Design the upright that carries a camera head on top of a patrol robot and brings all its cables up inside.

Heights are from the top of its base flange. The plate that carries the head starts at 423. On the way up, a 5 mm plate surrounds the column at 191, and a flat lidar bracket lies against its front from 46 to 121. These neighbours are aluminium, stay on for good, and get cut to suit your outside size, but keep within 80 mm of the axis, and from 22 to 126 within 46 mm at the front, where the lidar bracket stands just behind a cover.

Ten cables enter through a 70 mm opening at the foot, and those for the head leave through another at the top. The lidar's leads come out forward at 57, in a 10 mm grommet. Camera leads come out left and right at 250, in 14 mm grommets.

Worst load: a 100 N pull at the head, 741 up. Indoors. We need 50 a year.

Cables decide the diameter. The end openings are 70 mm, so I want a bore that clears them all round: 90 mm tube with a 3 mm wall leaves 84 mm.

Strength then comes free. The pull makes 74 N m at the base, and the section modulus is about 17,300 mm3, so bending is 4 MPa. The top turns by only some 0.02 degrees, which keeps the cameras steady. A thinner wall would also carry the load, but 3 mm is easier to weld without burning through.

The material is 6061-T6, because every neighbour is aluminium and gets welded on. Welding softens it nearby, which hardly matters at this stress.

The tube is sawn square to 423 mm and drilled three times: 10 mm at the front at 57, and 14 mm on each side at 250. Nothing is turned or milled.

The part in build123d (millimetres):

```python
"""Column."""

from build123d import *

SIDES = (-1, 1)  # right, left
WALL = 3  # formed panels and printed covers
HIGH = (Align.CENTER, Align.CENTER, Align.MAX)
COWL_TOP = 790
CAMERA_Z = 1049
TONGUE_T = 5
LIDAR_LEAD_Z = 856
TOWER_T = 5
TOWER_TOP = COWL_TOP - WALL - TOWER_T
FLANGE_T = 12
COLUMN_D = 90
TOP_PLATE_Z = 1222


def aim(at, way, x_dir=None):
    return Plane(at, x_dir=x_dir, z_dir=way).location


def outboard(x, y, z):
    """A place on each side, z pointing away from the robot."""
    return [aim((x, s * y, z), (0, s, 0), (1, 0, 0)) for s in SIDES]


LIDAR_LEAD = aim((COLUMN_D / 2 + TONGUE_T, 0, LIDAR_LEAD_Z), (1, 0, 0))


def outline(points):
    """A polygon; a third number rounds that corner."""
    with BuildSketch() as sketch:
        area = sum(a[0] * b[1] - a[1] * b[0] for a, b in zip(points, [*points[1:], points[0]]))
        Polygon(*[tuple(p[:2]) for p in (points if area > 0 else points[::-1])], align=None)
        for p in points:
            if len(p) > 2 and p[2]:
                fillet(sketch.vertices().sort_by_distance((p[0], p[1], 0))[0], p[2])
    return sketch.sketch


def spin(profile, mode=Mode.ADD):
    """Revolves (radius, z) points about z."""
    revolve(Plane.XZ * outline(profile), Axis.Z, mode=mode)


def drill(places, d, depth, above=0):
    """Holes down from each place, begun a little above it on a curved face."""
    with Locations(*[p * Pos(0, 0, above) for p in places]):
        Cylinder(d / 2, depth + above, align=HIGH, mode=Mode.SUBTRACT)


COLUMN_Z = TOWER_TOP + TOWER_T + FLANGE_T
COLUMN_LEADS = outboard(0, COLUMN_D / 2, CAMERA_Z - COLUMN_Z)  # the ring cameras'

with BuildPart() as part:
    spin([(COLUMN_D / 2 - 3, 0), (COLUMN_D / 2, 0), (COLUMN_D / 2, TOP_PLATE_Z - COLUMN_Z), (COLUMN_D / 2 - 3, TOP_PLATE_Z - COLUMN_Z)])
    drill(COLUMN_LEADS, 14, 10, 1)
    drill([Pos(0, 0, -COLUMN_Z) * LIDAR_LEAD], 10, 12)

result = part.part
```
